A slewing drum on a building site needs its sides closed against splashes and hands. The drum has two steel decks, 469 mm apart, with upright posts between them. Each post has a flat outer face 70 mm wide, 276 mm from the drum's axis, and the posts stand 60 degrees apart. On one post that two covers share, a lug for the arm's stay, 26 mm wide, stands on the middle of this face. One cover closes one gap between two posts, and neighbouring covers share a post. Inside, a cage turns relative to the drum and sweeps a radius of 253.6 mm. The decks end at 282 mm, and nothing should stick out far beyond them. Covers come off for service from outside. They carry no load. Sixty a year.

A curved panel would need rolling and would still have to meet flat posts. I fold a flat sheet twice instead, 30 degrees each time, so that its edges lie flat on the two posts and the middle runs straight across. The middle's inner face is then 258 mm from the axis, 4 mm outside the cage's sweep.

The sheet is 5052-H32, 1.52 mm thick, laser-cut, folded to a 2 mm inside radius and powder-coated. The folds lie 38 mm from each post's middle and the edges 14 mm, so two covers share a 70 mm post with 28 mm between them, which leaves 1 mm on each side of the lug. Three M5 screws hold each edge, 24 mm from the post's middle and 10 mm in from the edge. On the posts the panel is 455 mm high, which leaves 7 mm to each deck, clear of the posts' welds. Along the middle that wouldn't keep fingertips from the cage: behind a slot of 6 to 8 mm ISO 13857 asks for 20 mm, and the cage turns only 6 mm behind the middle's outer face. So the middle is 463 mm high, and its slots are 3 mm. Up to 4 mm, a distance of 2 mm is enough; the last millimetre is for the screws' play, 0.25 mm, and for decks that warp in welding. The taller part begins 5 mm from each fold, so that the folds end on straight edges. Out there the cage is over 24 mm away, and the slot of 7 mm will do. The panel's edges are dressed by hand before folding.

CAD program (FreeCAD, mm):

```python
"""Drum cover."""

import math
import FreeCAD as App
import Part
from FreeCAD import Vector

CLEAR = {3: 3.4, 4: 4.5, 5: 5.5, 6: 6.6, 8: 9, 10: 11, 12: 13.5, 16: 18}
DECK_T, DECK_TOP, FLOOR_T, FLOOR_Z = 9.53, 345, 4.76, -138
FLOOR_TOP = FLOOR_Z + FLOOR_T
WALL_H = DECK_TOP - DECK_T - FLOOR_TOP
POST_R = 276
COVER_T, COVER_R, COVER_GAP, COVER_EDGE, COVER_BEND, COVER_SCREW_AT, COVER_SCREWS = 1.52, 2, 7, 14, 38, 24, (35, WALL_H / 2, WALL_H - 35)
COVER_SLOT, COVER_STEP = 3, 5  # the middle's gap to each deck, which keeps fingertips out, and how far from the folds it begins


def polar(r, angle):
    return r * math.cos(math.radians(angle)), r * math.sin(math.radians(angle))


def on_post(side, along, out, z=0):
    """A point by the post 30 degrees to that side of +X: along it toward the cover's middle, and out from the axis."""
    return App.Rotation(Vector(0, 0, 1), side * 30).multVec(Vector(out, -side * along, z))


def folded(height):
    """The cover's sheet with its two folds, from z = 0 up."""
    miter = COVER_T / 2 * math.tan(math.radians(15))
    inner, outer = POST_R, POST_R + COVER_T
    points = [
        on_post(-1, COVER_EDGE, inner),
        on_post(-1, COVER_BEND - miter, inner),
        on_post(1, COVER_BEND - miter, inner),
        on_post(1, COVER_EDGE, inner),
        on_post(1, COVER_EDGE, outer),
        on_post(1, COVER_BEND + miter, outer),
        on_post(-1, COVER_BEND + miter, outer),
        on_post(-1, COVER_EDGE, outer),
    ]
    sheet = Part.Face(Part.makePolygon(points + points[:1])).extrude(Vector(0, 0, height))
    # each fold is round inside and outside about the same axis
    for x, radius in ((points[1].x, COVER_R), (points[5].x, COVER_R + COVER_T)):
        folds = [e for e in sheet.Edges if e.BoundBox.ZLength > height / 2 and abs(e.CenterOfMass.x - x) < 0.01 and abs(abs(e.CenterOfMass.y) - points[2].y) < 0.5]
        sheet = sheet.makeFillet(radius, folds)
    return sheet


def cover_screws(out):
    return [(on_post(side, COVER_SCREW_AT, out, z - COVER_GAP), Vector(*polar(1, side * 30), 0)) for side in (-1, 1) for z in COVER_SCREWS]


cover = folded(WALL_H - 2 * COVER_GAP)

# the middle is taller than the edges, which clear the posts' welds
bend = on_post(1, COVER_BEND, POST_R + COVER_T / 2)
half_width = bend.y - COVER_STEP
middle = Part.makeBox(
    COVER_T, 2 * half_width, WALL_H - 2 * COVER_SLOT,
    Vector(bend.x - COVER_T / 2, -half_width, COVER_SLOT - COVER_GAP),
)
cover = cover.fuse(middle).removeSplitter()

holes = [Part.makeCylinder(CLEAR[5] / 2, 4 * COVER_T, base, axis) for base, axis in cover_screws(POST_R - 2 * COVER_T)]
cover = cover.cut(holes)

result = cover
Part.show(result)
```
